This container collects the debris of a pool robot, up to 1 kg of wet leaves, and is lifted out from above and put back either way round. From the centre of its resting plane, an inlet collar 151 x 42 mm at its base stands 14 mm up into it. The surrounding well is 240 mm wide and reaches 57 mm forward at the foot; at its rim, 170 mm up, it is 246 x 132 mm. Eight ribs round the foot, at x ±60 in front and behind and at y ±30 on each side, centre the container before it meets the collar; between them 205.6 x 101.6 mm is free at the bottom and 208 x 104 mm at 19 mm up. The lid's liner is at 179 mm. Flat filter frames, 3 mm thick and 170.6 mm high, slide in from above, two 193.4 mm and two 89.4 mm wide. A 154 x 44.5 mm rubber flap, 1.5 mm thick, closes the inlet against falling debris, held at x -55, 0 and 55, y 16 by 4.2 mm holes. A rim with a handle on 4 mm pivots is screwed on top at x ±119.5, y ±40; the pivots' axis lies at y 0, 173 mm up in the joint under the rim, and their ends at x ±119. Sixty thousand a year, for chlorinated water.

Polypropylene is light, tough and unharmed by chlorine. The basket is injection moulded, with four slides for the side windows.

It is 204 x 100 mm at the foot and 11 mm wider on each side at the top, 173 mm up. The taper frees it from the well after the first millimetres of lift and releases the mould's core. Walls are 2 mm. Windows of 180 x 147 mm and 76 x 147 mm leave a border on which the frames lie, and a low rib and corner blocks hold the frames' feet.

A chimney 38 mm high stands over the inlet collar, with a bevelled mouth to find it. The first debris settles round it, below the opening, and three barbed pegs on top hold the flap that keeps in the rest. The 250 x 136 mm flange reaches over the well's rim and carries the screws and half-round saddles for the handle's pivots.

The model, in CadQuery:

```python
"""Filter basket."""

import math
import cadquery as cq

WALL = 2.5  # thickness of the flange
DRAFT = 1.0
FINE = 0.6  # draft of the screws' pilot holes
INLET_L = 146
INLET_W = 37
BASKET_H = 173
BASKET_FOOT = (102, 50)
BASKET_LEAN = 11
BASKET_WALL = 2
BASKET_TILT = math.degrees(math.atan(BASKET_LEAN / BASKET_H))
BASKET_RIM, BASKET_SCREWS = (125, 68), [(x, y) for x in (-119.5, 119.5) for y in (-40, 40)]
PANEL_T = 3
BASKET_GATE, GATE_SINK = (0, 33), 0.8
CHIMNEY_H, CHIMNEY_LEAD, FLAP_T, FLAP_PEGS = 38, 1.8, 1.5, [(x, 16) for x in (-55, 0, 55)]
SMALL = (2.9, 13, 5.5, 2.4)
SIDES = (1, -1)


def tan(degrees):
    return math.tan(math.radians(degrees))


def prism(x, y, r, z0, z1, draft=0.0, grow=0.0):
    """A rounded block of half sizes x and y, moved outward by grow at z0; it narrows on the way to z1 by the draft."""
    outline = cq.Sketch().rect(2 * (x + grow), 2 * (y + grow)).vertices().fillet(r + grow)
    return cq.Workplane("XY", origin=(0, 0, z0)).placeSketch(outline).extrude(z1 - z0, taper=draft)


def rod(d, z0, z1, draft, at):
    """A pin of diameter d at z0 that runs to z1 and narrows by the draft."""
    length = abs(z1 - z0)
    cone = cq.Solid.makeCone(
        d / 2, d / 2 - length * tan(draft), length,
        cq.Vector(at[0], at[1], z0), cq.Vector(0, 0, math.copysign(1, z1 - z0)),
    )
    return cq.Workplane(obj=cone)


def pilot(screw, mouth, end):
    """The cored hole for a thread-forming screw, with its lead-in."""
    r, way = round(0.8 * screw[0], 1) / 2, math.copysign(1, end - mouth)
    tip = r - abs(end - mouth) * tan(FINE)
    return (
        cq.Workplane("XZ")
        .polyline([(0, mouth - way), (r + 0.5, mouth - way), (r + 0.5, mouth), (r, mouth + way * 0.6), (tip, end), (0, end)])
        .close()
        .revolve(360, (0, 0, 0), (0, 1, 0))
    )


def barbed_peg():
    """A rubber flap is buttoned over it; z is 0 on the flap's seat."""
    half = [(1.5, -1), (1.5, FLAP_T + 0.1), (2.8, FLAP_T + 0.1), (2.75, FLAP_T + 0.7), (1, FLAP_T + 3)]
    arrow = cq.Workplane("XZ").polyline(half + [(-x, z) for x, z in half[::-1]]).close().extrude(2, both=True)
    return arrow.intersect(cq.Workplane("XY", origin=(0, 0, -1)).rect(8, 2.9).extrude(7, taper=DRAFT))


def peg_window(side):
    """The mould reaches under the barbs through these; the flap covers them."""
    depth = FLAP_T + 0.1 + 4
    grow = depth * tan(DRAFT)
    return (
        cq.Workplane("XY", origin=(side * 2.65, 0, -4))
        .rect(2.3 + 2 * grow, 3.2 + 2 * grow)
        .extrude(depth, taper=DRAFT)
    )


CHIMNEY = (INLET_L / 2 + 3, INLET_W / 2 + 3, 6)
RIM = (*BASKET_RIM, 16)
PIVOT_D = 4
PIVOT_X = 119


def make_basket():
    # the tapered box; its corners open out toward the top
    basket = prism(*BASKET_FOOT, 5, BASKET_H, 0, BASKET_TILT, BASKET_LEAN)
    basket = basket.union(prism(*RIM, BASKET_H - WALL, BASKET_H))

    # pivot saddles under the rim
    r = PIVOT_D / 2 + 2.2
    saddles = (
        cq.Workplane("YZ", origin=(111.5, 0, BASKET_H))
        .moveTo(-r, 0)
        .threePointArc((0, -r), (r, 0))
        .close()
        .extrude(PIVOT_X + 2.4 - 111.5)
        .mirror("YZ", union=True)
    )
    basket = basket.union(saddles)

    top = BASKET_H + 1
    basket = basket.cut(
        prism(*BASKET_FOOT, 5, top, BASKET_WALL, BASKET_TILT, BASKET_LEAN * top / BASKET_H - BASKET_WALL)
    )
    pivot_room = (
        cq.Workplane("YZ", origin=(0, 0, BASKET_H))
        .circle((PIVOT_D + 0.4) / 2)
        .extrude(PIVOT_X + 0.4, both=True)
    )
    basket = basket.cut(pivot_room)

    # windows of the long walls, then of the short ones
    window_h, window_z = BASKET_H - 14 - 12, (BASKET_H - 14 + 12) / 2
    long_windows = cq.Workplane("XY").box(2 * (BASKET_FOOT[0] - 12), 200, window_h).edges("|Y").fillet(4)
    short_windows = cq.Workplane("XY").box(300, 2 * (BASKET_FOOT[1] - 12), window_h).edges("|X").fillet(4)
    basket = basket.cut(long_windows.translate((0, 0, window_z)))
    basket = basket.cut(short_windows.translate((0, 0, window_z)))

    # a rib holds the panels' feet against the walls, a block in each corner sideways
    x, y = (v + BASKET_LEAN * 7 / BASKET_H - (BASKET_WALL + PANEL_T + 0.6) for v in BASKET_FOOT)
    rib = prism(x, y, 8, 1, 7, 2).cut(prism(x, y, 8, 8, 0, 2, 8 * tan(2) - 1.8))
    basket = basket.union(rib)
    x, y = (v - BASKET_WALL - PANEL_T for v in BASKET_FOOT)
    blocks = (
        cq.Workplane("XY", origin=(0, 0, 1))
        .moveTo(x, y)
        .lineTo(x + 4, y)
        .lineTo(x + 4, y + 0.5)
        .tangentArcPoint((x + 0.5, y + 4), relative=False)
        .lineTo(x, y + 4)
        .close()
        .extrude(6, taper=DRAFT)
        .mirror("YZ", union=True)
        .mirror("XZ", union=True)
    )
    basket = basket.union(blocks)

    # a dimple keeps the gate's scar off the chassis
    basket = basket.union(rod(13, 1, BASKET_WALL + GATE_SINK, 40, BASKET_GATE))
    basket = basket.cut(rod(10, -1, GATE_SINK, 40, BASKET_GATE))

    # chimney
    basket = basket.union(prism(*CHIMNEY, 1, CHIMNEY_H, DRAFT, BASKET_WALL))
    basket = basket.cut(prism(*CHIMNEY, -1, CHIMNEY_H - BASKET_WALL, DRAFT))
    basket = basket.cut(prism(*CHIMNEY, 0, CHIMNEY_LEAD + 0.2, 45, CHIMNEY_LEAD))
    basket = basket.cut(prism(71, 13, 3, CHIMNEY_H - 3, CHIMNEY_H + 1).translate((0, -5, 0)))

    for at in FLAP_PEGS:
        basket = basket.union(barbed_peg().translate((*at, CHIMNEY_H)))
        for side in SIDES:
            basket = basket.cut(peg_window(side).translate((*at, CHIMNEY_H)))

    for at in BASKET_SCREWS:
        basket = basket.union(rod(6.2, BASKET_H - 1, BASKET_H - 13.5, DRAFT, at))
        basket = basket.cut(pilot(SMALL, BASKET_H, BASKET_H - 11.8).translate((*at, 0)))
    return basket


result = make_basket()
```
